Grippers are bolted to a 10 kg robot arm at this part, whose outer face must follow ISO 9409-1-50-4-M6. Its back sits on the reducer's turning output, 50 mm across, which has a 24 mm centring recess 4 mm deep, eight M4 threads on a 42 mm circle at 22.5° and every 45° from there, and a 4 mm locating pin on the same circle at 0°; a fixed cover ends 1 mm behind that joint, and has a 4 mm wide notch in its rim at 90°, half of the zero mark whose other half belongs on this part. The output face lies 88 mm from the wrist centre and the tool face must lie at 100 mm. Peak torque is 37 N m, the load's centre may be 100 mm ahead and 100 mm to the side, tools are changed often, and 400 are made a year.

Frequent tool changes wear threads, so the flange is C45 rather than aluminium, turned and then drilled, reamed and blackened. The standard fixes the front: 63 mm across, a 31.5 mm recess 6 mm deep, four M6 on a 50 mm circle and a 6 mm dowel hole. The two given faces fix the thickness at 12 mm, which the M6 threads use in full.

Behind, a 24 mm spigot, 3 mm long, centres it in the output, and the 4 mm pin sets its angle. Eight M4 screws go in from the front, their heads sunk 5 mm so that the tool sits flat. Friction carries the torque: 37 N m / 21 mm = 1.8 kN, against about 8 × 6 kN × 0.15 = 7 kN.

The M6 threads lie at 45°, midway between the M4 screws, which leaves nearly 3 mm of steel between thread and counterbore. A 16 mm bore runs through the middle.

The model, in build123d:

```python
"""Tool flange. z = 0 is the reducer's output face, 88 mm from the wrist centre, and z = 12 the tool face."""

import math
from typing import NamedTuple
from build123d import *

FIT = 0.04  # play of a pilot in its H7 seat, taken off the pilot
LEAD = 0.5  # lead-in chamfer
PIPE = 13.16  # ISO 7 R1/4
PITCH = {  # from M12 on, the threads of plugs, glands and connectors
    2: 0.4, 3: 0.5, 4: 0.7, 5: 0.8, 6: 1, 8: 1.25, 10: 1.5, 12: 1.5, PIPE: 1.337, 16: 1.5, 23: 1, 25: 1.5, 32: 1.5,
}
CLEARANCE = {2: 2.4, 3: 3.4, 4: 4.5, 5: 5.5, 6: 6.6, 8: 9, 10: 11, 16: 18}
COUNTERBORE = {2: 4.4, 3: 6.5, 4: 8, 5: 10, 6: 11, 8: 15, 10: 20, 16: 34}
SMALL_DOWEL = (4, 10)


def sin(a):
    return math.sin(math.radians(a))


def cos(a):
    return math.cos(math.radians(a))


def polar(r, a):
    return r * cos(a), r * sin(a)


def ring(circle, count, first=0):
    return [polar(circle / 2, first + 360 * k / count) for k in range(count)]


def back(plane, z=0):
    """The plane z along this one's normal, looking the other way."""
    return Plane(plane.offset(z).origin, x_dir=plane.x_dir, z_dir=-plane.z_dir)


class Holes(NamedTuple):
    """Like holes in one face. kind: tap (blind), tap through, clear (for a screw of that size), drill or ream."""

    face: Plane
    points: list
    kind: str
    size: float
    depth: float
    sunk: float = 0  # depth of the counterbore

    @property
    def drill(self):
        if self.kind.startswith("tap"):
            return round(20 * (self.size - PITCH[self.size])) / 20
        return CLEARANCE[self.size] if self.kind == "clear" else self.size

    @property
    def drilled(self):
        return self.depth + 3 * PITCH[self.size] if self.kind == "tap" else self.depth


class Notch(NamedTuple):
    """Half of an axis's zero mark: a round-ended slot that runs into a face from its rim, r from the face's origin.

    The other half is in the fixed cover, and the two lie in line when the flange stands at zero
    """

    face: Plane
    r: float
    angle: float
    length: float
    depth: float
    width: float = 6


def dowel_hole(screws, dowel, side=1):
    """The reamed hole that clocks a ring of screws; it lies on their circle."""
    return screws._replace(points=[(side * round(math.hypot(*screws.points[0]), 1), 0)], kind="ream", size=dowel[0], sunk=0)


class StrainWave(NamedTuple):
    """Strain-wave unit with its crossed-roller bearing; z runs from its mounting face toward its output."""

    ratio: int
    spline: float  # the flexspline's diameter
    flange_d: float
    flange: float
    body_d: float
    body: tuple
    output_d: float
    output_z: float
    case_points: list
    case_screw: int
    output_points: list
    output_screw: int


WAVE_6 = StrainWave(100, 43.2, 63, 22, 48, (-4, 22), 50, 30, ring(56.5, 8, 22.5), 3, ring(42, 8, 22.5), 4)  # size 17, flat
FLANGE_D, FLANGE_THICK, FLANGE_RECESS, FLANGE_CIRCLE = 63, 12, (31.5, 6), 50  # ISO 9409-1-50-4-M6
NOSE_D = 69
NOSE_LENGTH = 29
FLANGE_SPIGOT = (24, 3)
NOSE_MARK = Notch(Plane.XY.offset(NOSE_LENGTH), NOSE_D / 2, 90, 5, 1.5, 4)
FLANGE_OUTSIDE = [-FLANGE_SPIGOT[1], (FLANGE_SPIGOT[0] - FIT, 0), (FLANGE_D, FLANGE_THICK)]
FLANGE_INSIDE = [-FLANGE_SPIGOT[1], (16, FLANGE_THICK - FLANGE_RECESS[1]), (FLANGE_RECESS[0], FLANGE_THICK)]
FLANGE_FACE = Plane.XY.offset(FLANGE_THICK)
FLANGE_HOLES = Holes(FLANGE_FACE, WAVE_6.output_points, "clear", 4, FLANGE_THICK, 5)
TOOL_TAPS = Holes(FLANGE_FACE, ring(FLANGE_CIRCLE, 4, 45), "tap through", 6, FLANGE_THICK)
TOOL_DOWEL = Holes(FLANGE_FACE, [(0, FLANGE_CIRCLE / 2)], "ream", 6, FLANGE_THICK)
FLANGE_DOWEL = dowel_hole(FLANGE_HOLES, SMALL_DOWEL)
FLANGE_MARK = Notch(back(Plane.XY), FLANGE_D / 2, -NOSE_MARK.angle, 1.5, 4, 4)
DOWN = (Align.CENTER, Align.CENTER, Align.MAX)


def stepped(steps, inside=False, lead=LEAD):
    """Radius and z along a turned face, given as [z, (diameter, to z), ...], with a chamfer on each edge that stands out.

    A third number in a step limits its chamfers.
    """
    points, z, way = [], steps[0], -1 if inside else 1
    for k, (d, to, *own) in enumerate(steps[1:], 1):
        before, after = (way * (d - steps[i][0]) / 2 if 0 < i < len(steps) else math.inf for i in (k - 1, k + 1))
        a, b = (min(lead, *own, rise / 2, (to - z) / 4) if rise > 0 else 0 for rise in (before, after))
        points += [(d / 2 - way * a, z), (d / 2, z + a)] if a else [(d / 2, z)]
        points += [(d / 2, to - b), (d / 2 - way * b, to)] if b else [(d / 2, to)]
        z = to
    return points


def shape(points, plane=Plane.XY):
    """A closed outline through (x, y) or (x, y, corner radius)."""
    with BuildSketch(plane) as outline:
        with BuildLine():
            Polyline(*[p[:2] for p in points], close=True)
        make_face()
        for x, y, radius in (p for p in points if len(p) > 2):
            fillet(outline.vertices().sort_by_distance((x, y, 0))[0], radius)
    return outline.sketch


def turn(profile, plane=Plane.XY, mode=Mode.ADD):
    """Revolves a closed profile of (radius, z) about the plane's normal."""
    half = Plane(plane.origin, x_dir=plane.x_dir, z_dir=-plane.y_dir)
    revolve(shape(profile, half), Axis(plane.origin, plane.z_dir), mode=mode)


def turn_steps(outside, inside=None, lead=LEAD):
    bore = stepped(inside, True, lead)[::-1] if inside else [(0, outside[-1][1]), (0, outside[0])]
    turn(stepped(outside, lead=lead) + bore)


def drill(*groups):
    for holes in groups:
        steps = [(COUNTERBORE[holes.size], holes.sunk)] if holes.sunk else []
        steps += [(holes.size, holes.depth)] * holes.kind.startswith("tap")
        steps += [(holes.drill, holes.drilled)] * (holes.kind != "tap through")
        for d, depth in steps:
            with Locations(holes.face), Locations(*holes.points):
                Cylinder(d / 2, depth, align=DOWN, mode=Mode.SUBTRACT)


def notch_outline(mark, lift=0):
    with BuildSketch(mark.face.offset(lift)) as slot, Locations(polar(mark.r + mark.width - mark.length / 2, mark.angle)):
        SlotOverall(mark.length + 2 * mark.width, mark.width, rotation=mark.angle)
    return slot.sketch


def notch(*marks):
    for mark in marks:
        extrude(notch_outline(mark, 1), -mark.depth - 1, mode=Mode.SUBTRACT)


with BuildPart() as flange:
    turn_steps(FLANGE_OUTSIDE, FLANGE_INSIDE)
    drill(FLANGE_HOLES, FLANGE_DOWEL, TOOL_TAPS, TOOL_DOWEL)
    notch(FLANGE_MARK)

result = flange.part
```
